Two side plates make up a short link in a robot arm's pantograph. Annual need: 600.

Each plate has two pivots, 280 mm apart. At each it holds a taper bearing's outer ring, 68 mm in diameter, and outside that a lip seal of the same diameter, 7 mm wide. The ring's inner side must rest on a shoulder 33.5 mm from the link's middle plane, and the seal ends at 60.5 mm. The shoulder's opening has to be 60 mm. At the carriage's pivot a seal sleeve, 60.05 mm across, is pressed into it.

A carriage lug turns 29.5 mm from the middle plane, and a fork's cheek stands at 64.6 mm, stepping in to 62.5 mm from 40 mm up the arm, so the plate lives between them. Around either pivot there is a radius of 65 mm. A 76 mm tube joins the plates at one pivot, and a 50 mm square spacer halfway.

The link carries 25 kN in pull or push, half in each plate, reversing. The pivots must stay parallel.

The bearings set the sizes here, not the stress. Ring and seal need a seat 27 mm deep, and a 3 mm lip behind it makes the shoulder. That gives a plate 30 mm thick, from 30.5 to 60.5 mm, which clears the lug by 1 mm.

I use S355 plate, plasma-cut and faced on both sides. The eyes are 96 mm across, so 14 mm of wall stands round each 67.96 mm seat. Through an eye about 860 mm² remains, and 12.5 kN makes 15 MPa there. Between the eyes the plate narrows to 64 mm, still wider than the square spacer, with 40 mm radii where it meets them.

Both seats are bored after the plates are welded to tube and spacer, in one setting. Welding would pull finished bores out of line, and taper bearings don't forgive that. The 60 mm openings are bored along with the seats, because the sleeve is pressed into one. A 0.8 mm chamfer leads ring and seal in.

CAD program (OpenSCAD, mm):

```openscad
// Short link side. z = 0 is its inner face, 30.5 from the link's middle plane; the seats open upward, in the outer face.

$fn = 192;

RATIO = 6;
FOREARM = 1400;
TAIL = FOREARM / (RATIO - 1);
LIP_D = 60;
TAPER_SEAT = 67.96;
SEAT_DEPTH = 27;
LINK_EYE = 96;
LINK_WAIST = 64;
LINK_T = 30;
LEAD_IN = 0.8;
WAIST_FILLET = 40;
eps = 0.01;

// Holes down from the plane z = 0.
module drill(points, d, depth) {
    for (p = points)
        translate([p[0], p[1], -depth])
            cylinder(d = d, h = depth + eps);
}

// A 45 degree mouth on holes of diameter d.
module sink(points, d, depth = LEAD_IN) {
    for (p = points)
        translate([p[0], p[1], -depth])
            cylinder(r1 = d / 2, r2 = d / 2 + depth + eps, h = depth + eps);
}

eyes = [[0, 0], [TAIL, 0]];

module outline() {
    offset(r = -WAIST_FILLET) offset(delta = WAIST_FILLET) {
        translate([0, -LINK_WAIST / 2])
            square([TAIL, LINK_WAIST]);
        for (p = eyes)
            translate(p)
                circle(d = LINK_EYE);
    }
}

difference() {
    linear_extrude(LINK_T)
        outline();
    translate([0, 0, LINK_T]) {
        drill(eyes, LIP_D, LINK_T + eps);
        drill(eyes, TAPER_SEAT, SEAT_DEPTH);
        sink(eyes, TAPER_SEAT);
    }
}
```
